Please design the bridge that carries the outer bearings of a wristwatch's train and winding work.

Datum: hand axis, x towards the crown, seen from the dial. Heights run from the plate's seats, away from the dial.

- Screws S0.8: (9.7, 2.8), (2.9, -8.5), (-6.6, 7.6). Steady pins 0.5: (9.2, 4.6), (-5.1, 8.9).
- Running journals: 1.57 at (2.05, 6.27), 1.37 at (5.8, 0).
- Jewels 1.0 x 0.3: (2.02, -3.10), (-1.99, -3.05), (1.92, -6.27), (6.74, 3.88).
- Pressed in: post 1.62 at the centre; bushes 1.52 at (7.7, -5.7), (9.7, -2.2); pins 0.5 at (-7.5, 6.3), (-5.3, 7.7), (7.44, 7.77).

Wheels turn at -0.10 and 0.45. A weight sweeps outside radius 11.7. The balance cock fills radius 3.1 round (-6.8, -0.6), and its foot lies at x below -5. The larger journal pushes with 2.5 N. Closed case; 500,000 a year.

Everything this bridge holds lies in one flat layer, so I blank it from brass C260 strip, ream the bearing, seat and pin holes, and nickel-plate it. The wheels leave 0.55 mm. At 0.4 mm thick, the bridge takes the 0.3 mm jewels inside its own thickness and keeps 0.10 mm to the wheel below and 0.05 to the one above.

The steady-pin holes are 0.51 mm and 14.9 mm apart, so they place the bridge, while the 0.9 mm screw holes only clamp. Jewel seats are 0.98 mm for a press fit. The journals run directly in the brass, in 1.6 and 1.4 mm holes. The larger sees 2.5/(1.57 x 0.4) = 4 MPa, which brass carries at winding speed.

The rim stops at radius 11.4, 0.3 mm inside the weight. A bay keeps the edge about 4.1 mm from the balance axis, 1 mm clear of the cock. The bay's corners are rounded at 0.8 mm.

CAD program (CadQuery, mm):

```python
"""Train bridge.

Here z runs towards the dial, from the dial's seat: the brief's height 0 is z = -3.55, and its 0.4 is z = -3.95.
"""

from math import acos, cos, degrees, dist, radians, sin, atan2
import cadquery as cq

TIGHT = 0.02
CENTRE = (0, 0)


def polar(r, angle, about=CENTRE):
    return about[0] + r * cos(radians(angle)), about[1] + r * sin(radians(angle))


def heading(p, q):
    return degrees(atan2(q[1] - p[1], q[0] - p[0]))


def apex(p, a, q, b):
    """The point a from p and b from q, left of the line from p to q."""
    c = dist(p, q)
    return polar(a, heading(p, q) + degrees(acos((a * a + c * c - b * b) / (2 * a * c))), p)


DRIVING, LEAF, EVEN, STOUT, STRONG = (1.5, 1.35, 1.55), (1.1, 0.65, 1.55), (1.35, 1.0, 1.55), (1.45, 1.05, 1.55), (1.45, 1.0, 1.25)


def pair(module, wheel, pinion, forms=(EVEN, EVEN)):
    return (module, wheel, forms[0]), (module, pinion, forms[1])


def apart(a, b):
    return a[0] * (a[1] + b[1]) / 2


def tip(g):
    return g[0] * (g[1] / 2 + g[2][1])


BARREL_TEETH, CENTRE_LEAVES = pair(0.15, 77, 11, (DRIVING, LEAF))  # 7 hours a turn
CENTRE_TEETH, THIRD_LEAVES = pair(3.7 / 36, 64, 8, (DRIVING, LEAF))
FOURTH_TEETH, ESCAPE_LEAVES = pair(0.08, 84, 7, (DRIVING, LEAF))
RATCHET_TEETH, CROWN_TEETH = pair(0.17, 55, 31)
ROTOR_TEETH, REDUCTION_TEETH = pair(0.16, 32, 50, (STOUT, STOUT))
REDUCTION_LEAVES = (0.17, 7, STRONG)
BALANCE = (-6.8, -0.6)
CROWN_WHEEL = (5.8, 0)
BARREL = apex(CENTRE, apart(BARREL_TEETH, CENTRE_LEAVES), CROWN_WHEEL, apart(RATCHET_TEETH, CROWN_TEETH))
THIRD = polar(apart(CENTRE_TEETH, THIRD_LEAVES), -57)
PALLET_TO_WHEEL, PALLET_TO_BALANCE = 2.65, 2.75  # straight-line lever escapement
ESCAPE = apex(CENTRE, apart(FOURTH_TEETH, ESCAPE_LEAVES), BALANCE, PALLET_TO_WHEEL + PALLET_TO_BALANCE)
FIRST_REDUCTION = polar(apart(ROTOR_TEETH, REDUCTION_TEETH), -73)
SECOND_REDUCTION = polar(apart(RATCHET_TEETH, REDUCTION_LEAVES), -27, BARREL)
SEAT = -3.55
BRIDGE = (-3.95, SEAT)
JEWEL_D = 1.0
JEWEL_HOLE = JEWEL_D - TIGHT
ARBOR_HOLES = {"plate": 1.0, "drum": 1.4, "lid": 1.9, "bridge": 1.6}
CROWN_HOLE = 1.4
SAW_R = 3.2
WEIGHT_R = 11.7
POST_D = 1.6
SCREW_HOLE = 0.9
PIN_HOLE = 0.49
STEADY_HOLE = 0.51
TRAIN_SCREWS, TRAIN_PINS = [(9.7, 2.8), (2.9, -8.5), (-6.6, 7.6)], [(9.2, 4.6), (-5.1, 8.9)]
AUTO_SCREWS = [(7.7, -5.7), (9.7, -2.2)]
BUSH_D = 1.5
AUTO_FOOT_D, WHEEL_ROOM = 1.2, 0.15  # the automatic bridge's far foot, and its room beside the ratchet and saw wheels
AUTO_PIN = apex(BARREL, tip(RATCHET_TEETH) + WHEEL_ROOM + AUTO_FOOT_D / 2, SECOND_REDUCTION, SAW_R + WHEEL_ROOM + AUTO_FOOT_D / 2)
CLICK_PINS = [(-7.5, 6.3), (-5.3, 7.7)]

OUTLINE = [(-8.4, 12), (-8.4, 5.4), (-3.6, 3.2), (-1.7, 0), (-3.4, -2.9), (-2.6, -4.8), (0.2, -6.8), (1.4, -12), (13, -12), (13, 12)]
THICKNESS = BRIDGE[1] - BRIDGE[0]

disc = cq.Workplane("XY", origin=(0, 0, BRIDGE[0])).circle(WEIGHT_R - 0.3).extrude(THICKNESS)

result = (
    cq.Workplane("XY", origin=(0, 0, BRIDGE[0]))
    .polyline(OUTLINE)
    .close()
    .extrude(THICKNESS)
    .edges("|Z")
    .fillet(0.8)
    .intersect(disc)
    .faces(">Z")
    .workplane(origin=(0, 0, SEAT))
    .pushPoints(TRAIN_SCREWS)
    .hole(SCREW_HOLE)
    .pushPoints(TRAIN_PINS)
    .hole(STEADY_HOLE)
    .pushPoints([CENTRE])
    .hole(POST_D)
    .pushPoints([BARREL])
    .hole(ARBOR_HOLES["bridge"])
    .pushPoints([CROWN_WHEEL])
    .hole(CROWN_HOLE)
    .pushPoints([THIRD, ESCAPE, FIRST_REDUCTION, SECOND_REDUCTION])
    .hole(JEWEL_HOLE)
    .pushPoints([*CLICK_PINS, AUTO_PIN])
    .hole(PIN_HOLE)
    .pushPoints(AUTO_SCREWS)
    .hole(BUSH_D)
)
```
